- Lower shell of a small robot's head. It closes the head below and supports the plate that carries the neck servo.
- Datum: head centre, x sideways, y to the rear, z up, in mm.
- Neck: a tube about 35.5 across comes up through the bottom to z = -22.5; the head turns 90 degrees each way round it. The chest's top is at z = -36.
- Visor and head back: a sphere 85 across, ending on a plane through z = -14.5 that falls 1 degree toward the face. Their 4 wide tongues at x = ±30.6 reach 2.3 lower, inside this part.
- Carrier plate, 1.8 thick: underside at z = 10.2, holes at (±22, -11) and (±21, 17). The crown's posts above take 2 mm tapping screws from below.
- Lamps inside must glow through an 18 wide mouth.
- Indoor use, with falls from standing. 2,000 a year.

The jaw is a moulded ABS bowl with 1.5 mm walls, which takes knocks and needs no finishing. Its rim is cut on the given sloping plane, about 40 mm in radius, so it runs flush into the visor.

The floor lies at z = -31.5, 4.5 mm above the chest. Its 37 mm hole leaves about 0.7 mm round the neck.

Four posts rise 41.7 mm from the floor to the carrier. They are 6.6 mm across at the tip and widen downward for draft. Each is hollow from below, with a 4.6 mm well that stops 1.5 mm short of the tip. An ordinary 8 mm screw therefore reaches through post and plate and still has 4.7 mm in the crown, and no screw shows on the face.

At the mouth the wall is thinned to 0.9 mm from inside, so the lamps show through while the outside stays smooth. The floor also has two 3 mm holes.

The part in CadQuery (millimetres):

```python
"""Jaw."""

import math
import cadquery as cq

NECK_TOP = 353
HEAD_Z = 375.5
SERVO_FACE = 14
HORN_FACE = 18.5
CLEAR = 2.3
POCKET_D = 4.6
POCKET_POST_D = 6.6
POST_FLOOR = 1.5
POST_DRAFT = 0.6
NECK_D = 36
WALL = 1.5
DRAFT = 1
JAW_TOP = -14.5
JAW_TILT = 1
JAW = [(25, -31.5), (35.5, -25.5), (40, JAW_TOP)]
HEAD_POSTS = [(-22, -11), (22, -11), (-21, 17), (21, 17)]
NECK_SERVO_W = NECK_TOP + HORN_FACE - HEAD_Z
CARRIER_W = NECK_SERVO_W + SERVO_FACE + 0.2
MOUTH = (18, -23, 0.9)


def pins(points, d, z0, z1, draft=0.0):
    """Round posts or holes along z, d across at z0 and widening toward z1."""
    long = abs(z1 - z0)
    if not draft:
        return cq.Workplane("XY", origin=(0, 0, min(z0, z1))).pushPoints(points).circle(d / 2).extrude(long)
    cone = cq.Solid.makeCone(
        d / 2,
        d / 2 + long * math.tan(math.radians(draft)),
        long,
        cq.Vector(0, 0, z0),
        cq.Vector(0, 0, z1 - z0),
    )
    return cq.Workplane("XY").pushPoints(points).eachpoint(lambda place: cone.moved(place))


def above(level, tilt):
    """All above a plane through the head that rises toward the face by tilt."""
    return (
        cq.Workplane("XY")
        .box(200, 200, 100, centered=(True, True, False))
        .rotate((0, 0, 0), (1, 0, 0), -tilt)
        .translate((0, 0, level))
    )


def jaw_skin(inset=0.0):
    """The solid bowl of the jaw, its outline moved inward by inset."""
    (r0, z0), (r1, z1), (r2, z2) = JAW
    corners = [(r0 + 4.5, z0), (r1 + 2.3, z1 + 3.5), (r2 + 1.3, z2 + 4)]
    slopes = [math.atan2(q[1] - p[1], q[0] - p[0]) for p, q in zip(corners, corners[1:])]
    headings = [0, *slopes, math.pi / 2]
    moved = []
    for (x, z), before, after in zip(corners, headings, headings[1:]):
        middle = (before + after) / 2
        reach = inset / math.cos((after - before) / 2)
        moved.append((x - reach * math.sin(middle), z + reach * math.cos(middle)))
    low, cheek, rim = moved
    top = z2 + 10 - inset
    profile = (
        cq.Sketch()
        .polygon([(0, z0 + inset), low, cheek, rim, (rim[0], top), (0, top), (0, z0 + inset)])
        .vertices(cq.selectors.NearestToPointSelector((*low, 0)))
        .fillet(12 - inset)
        .reset()
        .vertices(cq.selectors.NearestToPointSelector((*cheek, 0)))
        .fillet(25 - inset)
        .reset()
    )
    return cq.Workplane("XZ").placeSketch(profile).revolve(360, (0, 0, 0), (0, 1, 0))


CHIN_HOLES = [(7, -26), (-7, -26)]

floor = JAW[0][1]
jaw = jaw_skin().cut(jaw_skin(WALL))

# the mouth's lamps glow through it
half = MOUTH[0] / 2
spread = half - MOUTH[1] * math.tan(math.radians(DRAFT))
mouth = (
    cq.Workplane("XZ")
    .polyline([(-half, MOUTH[1]), (half, MOUTH[1]), (spread, 0), (-spread, 0)])
    .close()
    .extrude(50)
)
jaw = jaw.cut(jaw_skin(MOUTH[2]).intersect(mouth))
jaw = jaw.cut(above(JAW_TOP, -JAW_TILT))

# posts up to the carrier, with pockets from below and screw holes
room = jaw_skin(WALL / 2).union(above(JAW_TOP, 0))
jaw = jaw.union(room.intersect(pins(HEAD_POSTS, POCKET_POST_D, CARRIER_W, floor - 2, POST_DRAFT)))
jaw = jaw.cut(pins(HEAD_POSTS, POCKET_D, CARRIER_W - POST_FLOOR, floor - 2, POST_DRAFT))
jaw = jaw.cut(pins(HEAD_POSTS, CLEAR, CARRIER_W + 1, CARRIER_W - 3))

# neck opening and chin holes
jaw = jaw.cut(pins([(0, 0)], NECK_D + 1, floor - 1, floor + 3))
jaw = jaw.cut(pins(CHIN_HOLES, 3, floor - 1, floor + 5))

result = jaw
```
